This rail closes the bottom of a framed panel in an indoor room divider and passes the panel's weight to two cross feet. It fills the 845.6 mm between two moulded corners, whose legs reach 25 mm into it. The legs are 22.6 mm wide and lie 2 to 15.6 mm above its underside, and each takes a 3.5 mm screw from below, 14 mm from the rail's end. Measured from the rail's middle, the feet are centred at -92.8 and +377.8 mm. Each has two M6 bolts 20 mm apart along the rail, entering a loose steel plate 21 mm wide and 6 mm thick inside it. An M4 screw holds that plate, 30 mm from the foot's centre towards the rail's middle. An 11.6 mm board stands in the rail with its edge 17 mm above the underside. The panel is 25 mm thick. With someone leaning on it, about 195 N comes down at each end. We need 6,000 a year.

The cross-section has to hold a board, take the corner legs and leave room for the nut plates, all along its length. That suits an extrusion: 6063-T6, sawn, drilled in a jig and anodised. It is 25 x 25 mm with 1 mm walls, a closed box below and an 8 mm lipped channel above. The mouth is 12.4 mm, which gives the board 0.8 mm of play.

The underside is 2 mm thick because the feet clamp to it. The left end overhangs its foot by about 340 mm, so 195 N makes 66 Nm, or roughly 120 MPa at the bolt holes if the board gives no help. Yield is about 170.

All the holes go through the underside only: 6.6 mm for the foot bolts, 4.5 for the plates' screws and 3.8 for the corner screws. The channel and its lips stay whole.

The model, in OpenSCAD:

```openscad
// Bottom rail. Under the middle panel of each half.

$fn = 96;

PITCH = 897;
DEPTH = 25;
RAIL_FACE = 25;
EDGE_R = 3.5;
WALL = 1;
TIP_R = 0.4;
CHANNEL = 8;
SOLE = 2;  // the rails' outer wall, which carries the feet
SLOT_IN = 5;
// rigid foam between paperboard skins
CORE_T = 10;
SKIN_T = 0.4;
CLOTH_T = 0.4;
BOARD_PLAY = 0.8;
CAP_L = 25;
SCREW_CLEAR = 3.8;
RAIL_SCREW_X = 14;  // from the rail's end
BEAD_PITCH = 11.4;
BOLT_CLEAR = 6.6;
BOLT_PITCH = 20;
KEEPER_CLEAR = 4.5;
STATIONS = [70, 160, 265, 355];
BOARD_T = CORE_T + 2 * (SKIN_T + CLOTH_T);
MOUTH = BOARD_T + BOARD_PLAY;
FRAME_W = PITCH - BEAD_PITCH + 2 * SLOT_IN;
RAIL_L = FRAME_W - 2 * CAP_L;
INNER_W = DEPTH - 2 * WALL;
RAIL_SCREWS = [for (end = [-1, 1]) end * (RAIL_L / 2 - RAIL_SCREW_X)];
KEEPER_X = 1.5 * BOLT_PITCH;  // from the foot, toward the middle of the rail
MIDDLE_FEET = [STATIONS[3] - FRAME_W / 2, FRAME_W / 2 - STATIONS[0]];
EPS = 0.01;

// The section of a plain bar, from z0 to z1, with its corners rounded to r.
module bar(width, z0, z1, r = 0) {
    offset(r = r) offset(delta = -r)
        translate([-width / 2, z0]) square([width, z1 - z0]);
}

// Rounds the corners at which the rail's section turns, inner ones first, then outer ones.
module round_corners(r) {
    offset(r = r) offset(delta = -r)
        offset(r = -r) offset(delta = r)
            children();
}

// A hollow box with a lipped channel for the board; z runs from the outer edge toward the board.
module frame_section(face) {
    difference() {
        union() {
            difference() {
                bar(DEPTH, 0, face, EDGE_R);
                bar(INNER_W, WALL, face - WALL, EDGE_R - WALL);
            }
            bar(DEPTH - WALL, face - CHANNEL - WALL, face - CHANNEL);
        }
        bar(MOUTH, face - CHANNEL / 2, face + CHANNEL / 2);
    }
}

// [x, diameter] for the corners' screws, and for the bolts and the keeper screw of each foot.
function rail_holes(feet) = concat(
    [for (x = RAIL_SCREWS) [x, SCREW_CLEAR]],
    [for (x = feet, side = [-1, 1]) [x + side * BOLT_PITCH / 2, BOLT_CLEAR]],
    [for (x = feet) [x - sign(x) * KEEPER_X, KEEPER_CLEAR]]
);

module rail(feet) {
    difference() {
        rotate([90, 0, 90])
            linear_extrude(height = RAIL_L, center = true)
                round_corners(TIP_R) {
                    frame_section(RAIL_FACE);
                    bar(INNER_W - TIP_R, WALL, SOLE);
                }

        // holes in the sole
        for (hole = rail_holes(feet))
            translate([hole[0], 0, -EPS])
                cylinder(d = hole[1], h = 2 * SOLE + EPS);
    }
}

rail(MIDDLE_FEET);
```
